In a small air cylinder the piston rod pulls and pushes a steel tooling plate through a single central bolt.
- Rod: M8 thread, 15 deep, in its end.
- Plate: a hole of 8.4 through a web 3.5 thick, at the foot of a counterbore 22 across and 4.5 deep. Nothing may stand above the plate's face.
- Each stop at the outer end pulls on the joint with up to 1.7 kN, and it must never open.
- Tightening torque is 21.6 N m, applied from the front while the rod is held.
- Thread adhesive is allowed.
- Yearly need: 10,000.

At 21.6 N m an M8 bolt clamps with 21.6 / (0.2 × 0.008) = 13.5 kN, eight times the pull of a stop, so the joint stays shut. Over a stress area of 36.6 mm² that is 369 MPa, well within class 10.9.

The counterbore allows a head only 4 high. An outer hexagon uses that whole height for the spanner, where an inner one would be shallower. It measures 14 across flats and about 16.2 across corners, which leaves room for a socket spanner in the 22 mm counterbore.

The shank is 16 long and reaches 12.5 into the rod. Its run-out, 2.5 long, lies within the web.

The bolt is headed in 23MnB4, trimmed to its hexagon, thread rolled, hardened and nickel plated. Little metal is wasted that way.

The part in CadQuery (millimetres):

```python
"""Plate bolt."""

import math
import cadquery as cq

EDGE = 0.4
M8 = (8, 1.25, 6.8)
PLATE_HEAD_AF = 14
PLATE_HEAD_H = 4
PLATE_HEAD_D = 16.4  # as headed, before the hexagon is trimmed
PLATE_BOLT_L = 16
BOLT_RUN_OUT, BOLT_FILLET = 2.5, 0.4


def tan(degrees):
    return math.tan(math.radians(degrees))


def bolt_shank(size, length, rolled=True):
    """Half outline from the tip to the head, which bears on z = 0; the run-out stays at the rolling diameter."""
    d, pitch, _ = size
    blank = (d - 0.65 * pitch) / 2
    crest = [(d / 2, -length + pitch / 2 + EDGE), (d / 2, -BOLT_RUN_OUT), (blank, -BOLT_RUN_OUT)] if rolled else [(blank, EDGE - length)]
    return [(0, -length), (blank - EDGE, -length), *crest, (blank, -BOLT_FILLET), (blank + BOLT_FILLET, 0)]


def plate_bolt_head():
    """Half outline of the head before trimming; its cone chamfers the hexagon's corners."""
    r, flat = PLATE_HEAD_D / 2, PLATE_HEAD_AF / 2
    return [(r, 0), (r, PLATE_HEAD_H - (r - flat) * tan(30)), (flat, PLATE_HEAD_H), (0, PLATE_HEAD_H)]


hexagon = (
    cq.Workplane("XY")
    .workplane(offset=-PLATE_BOLT_L)
    .polygon(6, PLATE_HEAD_AF / math.cos(math.radians(30)))
    .extrude(PLATE_BOLT_L + PLATE_HEAD_H)
)

bolt = (
    cq.Workplane("XZ")
    .polyline([*bolt_shank(M8, PLATE_BOLT_L), *plate_bolt_head()])
    .close()
    .revolve(360, (0, 0, 0), (0, 1, 0))
    .intersect(hexagon)
)

result = bolt
```
